The front body panel of a small street sweeper needs a hold low on each side, off the chassis rail. One design should serve left and right.

Datum: the rail's lower outer edge.
- The rail is steel tube, 40 wide and 60 high. Its underside and outer side are free for welding.
- The panel's inner face stands 33.7 mm outside the rail. In plan it is turned 2° to the rail.
- Two shoulder screws, one above the other, at 63 and 91 mm above the rail's underside. Their M6 threads reach 6.2 mm in and their shoulders pull up on this part, so the panel can slide.
- Someone leaning on the panel may push 300 N inward at the upper screw.
- Rain and road salt.
- Quantity: 200 a year.

An angle does the job: an upright face behind the panel and a foot under the rail. I cut it from 6.35 mm S235 plate, which welds to the rail and gives the M6 screws their full 6.2 mm of thread without nuts. It is 30 mm wide with one bend.

The foot is 62 mm long. It bridges the gap to the rail and laps 28 mm under it, enough for a weld along both edges. The 2° turn of the panel is taken up by welding the foot at that angle, so the bend stays square.

With 300 N at the upper screw, 94 mm above the foot, the bend sees 28 N·m. The section is 30 × 6.35² / 6 = 202 mm³, so 140 MPa against a yield of 235.

The face ends 12 mm past the upper hole. The piece is symmetrical, so one part fits both sides.

Bare S235 would rust in rain and road salt, so the stay is painted together with the rail once it is welded on, with the two threads kept clear.

CAD program (build123d, mm):

```python
"""Shell stay. Its foot lies under the side rail.

The origin is the middle of the lower screw hole, on the face that meets the panel,
63 above the rail's underside. y points down and z outward, to the panel.
"""

import math
from build123d import *

T2 = 1.9
T3 = 3.04
T5 = 4.76
T6 = 6.35
BEND_R = {T2: 2, T3: 3.2, T5: 5, T6: 8}
SILL_Z = 450
SHELL_SCREW_AT = (165, 513)
SCREW_PAIR = 28
TAB_W = 30
TAB_FOOT = 62


def tan(degrees):
    return math.tan(math.radians(degrees))


def outline(points, radius=0, grow=0):
    """A polygon with rounded corners, grown all round."""
    turn = sum(a[0] * b[1] - a[1] * b[0] for a, b in zip(points, [*points[1:], points[0]]))
    with BuildSketch() as shape:
        Polygon(*(points if turn > 0 else points[::-1]), align=None)
        if radius:
            fillet(shape.vertices(), radius)
        if grow:
            offset(amount=grow)
    return shape.sketch


def boss(plane, places, diameter, height, mode=Mode.ADD):
    """Round bosses on a plane of the open part."""
    with BuildSketch(plane) as shape:
        with Locations(*places):
            Circle(diameter / 2)
    extrude(shape.sketch, amount=height, mode=mode)


def bore(plane, places, diameter, depth):
    boss(plane, places, diameter, depth, Mode.SUBTRACT)


def folded(points, t, radii=BEND_R):
    """Section of a bent sheet: one face runs through the points, and the metal lies on its left."""
    path = [Vector(*p) for p in points]
    ways = [(b - a).normalized() for a, b in zip(path, path[1:])]
    lefts = [Vector(-w.Y, w.X) for w in ways]
    other = [p + (a + b) * (t / (1 + a.dot(b))) for p, a, b in zip(path, [lefts[0], *lefts], [*lefts, lefts[-1]])]
    with BuildSketch() as section:
        add(outline([(p.X, p.Y) for p in path + other[::-1]]))
        for k in range(1, len(path) - 1):
            inner, outer = (other[k], path[k]) if ways[k - 1].cross(ways[k]).Z > 0 else (path[k], other[k])
            for corner, radius in ((inner, radii[t]), (outer, radii[t] + t)):
                fillet(section.vertices().sort_by_distance(corner)[0], radius)
    return section.sketch


to_foot = SHELL_SCREW_AT[1] - SILL_Z + T6
lean = 0
foot = TAB_FOOT
screws = (0, -SCREW_PAIR)

with BuildPart() as tab:
    with BuildSketch(Plane.YZ):
        add(folded([(to_foot + foot * tan(lean), -foot), (to_foot, 0), (screws[-1] - 12, 0)], T6))
    extrude(amount=TAB_W / 2, both=True)
    bore(Plane.XY, [(0, y) for y in screws], 6, -T6)

result = tab.part
```
